A serving robot carries plastic trays between two uprights. Design the support under one tray, the same piece for all three levels, 120 a year.

Datum: the midpoint between the uprights' mounting threads.
- The uprights' faces are 436 mm apart and lean back 4.5 degrees. Each offers two M4 threads, 28 mm apart, square to the lean.
- The tray's flat underside lies 33 mm below the datum. It has four M4 screws, 340 mm apart across and 95 mm fore and aft, centred 12, 29 or 46 mm ahead of the datum according to level.
- The tray is 422 mm wide at the bottom. Its sides rise past the threads and flare outward by 3 degrees.
- From 145 mm ahead of the datum, grooves hang below the tray; stay behind them.
- Load: 110 N with the tray, centred up to 83 mm ahead of the datum.
- Things stand on the tray below, so keep it shallow underneath. Hands will touch it.

One sheet with an ear bent up at each end does the job, so I laser-cut it from 4 mm 5052-H32, which bends well at an inside radius of 4 mm. Little more than the sheet's own thickness then lies under the tray.

The ears are 56 mm wide and 47 mm high. Their two countersunk holes are tilted by 4.5 degrees, so the floor stays level on leaning uprights, and the heads do not stand out toward the tray.

The floor widens to 158 mm fore and aft, mostly toward the front, where the load lies. It carries twelve M4 threads, three sets of four, so one piece serves every level.

The narrow ends decide the strength. With 110 N at mid-span and fixed ends, 110 x 436 / 8 = 6 N m acts on 56 x 4 mm: 40 MPa. The load's 83 mm offset adds a twist of 4.6 N m at each ear, about 15 MPa in shear. Both are low for this alloy.

Hands will touch it, and plain laser-cut edges and square corners on the ears would scratch them. So all outer edges are broken by 0.4 mm, while the sheet is still flat, and the ears' four top corners are rounded to 5 mm. The holes are deburred with a countersink before the threads are tapped.

The part in build123d (millimetres):

```python
"""Tray cradle. z = 0 under the sheet, y = 0 between its ear screws."""

from types import SimpleNamespace as Sizes
from build123d import *

CUT, KEEP = Mode.SUBTRACT, Mode.INTERSECT
CLEAR = {2.5: 2.9, 3: 3.4, 4: 4.5, 5: 5.5, 6: 6.6}  # ISO 273 medium
EDGE_BREAK = 0.4  # on cut edges that a hand meets
BEAM = Sizes(top=172, thick=14, half=45)
LEAN = 4.5
UPRIGHT = Sizes(x=236, foot_y=-35.6, thick=36, wide=74, corner=15, length=913, room=(27, 47), ports=(16, 55),
                duct=(7, 8), duct_y=30.5, slot=12, slot_z=(248, 856), belt_window=(25, 21), fin=(12.9, 14.4), slit=(3, 11), dowels=(15.3, 13.65))
TRAY = Sizes(width=422, length=454, corner=45, y=-57, wall=3.5, rim=23, high=58, draft=3, edge=10,
             notch=100, notch_deep=9, beads=(-108, -165), bead_half=140, bead_r=14, bead_deep=4, bead_edge=6, screws=(340, 95), screws_y=37)
CRADLE = Sizes(thick=4, radius=4, front=-108, rear=50, ear=56, ear_high=47, corner=5, screws_high=37)
TRAY_HOLES = Sizes(z=355, pitch=71, count=7, apart=28, used=(0, 3, 6))


def rod(d, z0, z1, mode=Mode.ADD):
    with Locations((0, 0, (z0 + z1) / 2)):
        Cylinder(d / 2, abs(z1 - z0), mode=mode)


def hole(d, z0, z1):
    rod(d, z0, z1, CUT)


def cone(d0, d1, z0, z1, mode=Mode.ADD):
    low, high = (d0, d1) if z0 < z1 else (d1, d0)
    with Locations((0, 0, (z0 + z1) / 2)):
        Cone(low / 2, high / 2, abs(z1 - z0), mode=mode)


def toward(z0, z1, length):
    return z0 + (length if z1 > z0 else -length)


def countersunk(size, mouth, end, sunk=0):
    """For an ISO 10642 head, flush or so much under the face."""
    wide = 2.24 * size + 2 * sunk
    hole(CLEAR[size], mouth, end)
    cone(wide, CLEAR[size], mouth, toward(mouth, end, (wide - CLEAR[size]) / 2), CUT)


def rounded(*corners):
    """A flat outline through (x, y); a third number rounds that corner."""
    with BuildSketch() as outline:
        Polygon(*(corner[:2] for corner in corners), align=None)
        for x, y, *radius in corners:
            if radius and radius[0]:
                fillet(outline.vertices().sort_by_distance((x, y, 0))[0], radius[0])
    return outline.sketch


def prism(outline, plane, start, end, mode=Mode.ADD):
    extrude(plane.offset(start) * outline, amount=end - start, dir=plane.z_dir, mode=mode)


def grid(x, y):
    return [Pos(i * x / 2, j * y / 2) for i in ((-1, 1) if x else (0,)) for j in ((-1, 1) if y else (0,))]


ALONG_X = Plane.YZ.location  # a feature's x, y, z are the piece's y, z, x
LEANING = Pos(0, UPRIGHT.foot_y, BEAM.top) * Rot(-LEAN, 0, 0)
TRAY_SCREWS = [Pos(0, TRAY.screws_y) * at for at in grid(*TRAY.screws)]


def tray_level(k):
    """The middle of a pair of tray holes, between the uprights."""
    return (LEANING * Pos(0, 0, TRAY_HOLES.z + k * TRAY_HOLES.pitch)).position


CRADLE_HOLES = [Pos(0, TRAY.y - tray_level(k).Y) * at for k in TRAY_HOLES.used for at in TRAY_SCREWS]
EAR_SCREWS = [Pos(0, 0, CRADLE.screws_high) * Rot(-LEAN, 0, 0) * at for at in grid(0, TRAY_HOLES.apart)]


def cradle_outline(end):
    """Seen from above, to x = end."""
    half = [(190, CRADLE.front, 10), (200, -CRADLE.ear / 2, 0), (end, -CRADLE.ear / 2, 0), (end, CRADLE.ear / 2, 0), (200, CRADLE.ear / 2, 0), (190, CRADLE.rear, 6)]
    return rounded(*half, *((-x, y, r) for x, y, r in half[::-1]))


x, t, r = UPRIGHT.x - UPRIGHT.thick / 2, CRADLE.thick, CRADLE.radius
with BuildPart() as part:
    half, inside = [(x, 0, r + t), (x, CRADLE.ear_high), (x - t, CRADLE.ear_high)], [(x - t, t, r)]
    other = lambda corners: [(-c[0], *c[1:]) for c in corners[::-1]]
    prism(rounded(*half, *inside, *other(inside), *other(half)), Plane.XZ, -200, 200)
    prism(cradle_outline(x + 1), Plane.XY, 0, CRADLE.ear_high, KEEP)
    fillet(part.edges().filter_by(Axis.X).group_by(Axis.Z)[-1], CRADLE.corner)  # the ears' top corners
    # All edges but those through the sheet, t long, and those along the bends, as long as an ear is wide
    chamfer([edge for edge in part.edges() if min(abs(edge.length - t), abs(edge.length - CRADLE.ear)) > 0.01], EDGE_BREAK)
    with Locations(*CRADLE_HOLES):
        hole(4, 0, t)
    for side in (-1, 1):
        with Locations(*(at * ALONG_X for at in EAR_SCREWS)):
            countersunk(4, side * (x - t), side * x)

result = part.part
```
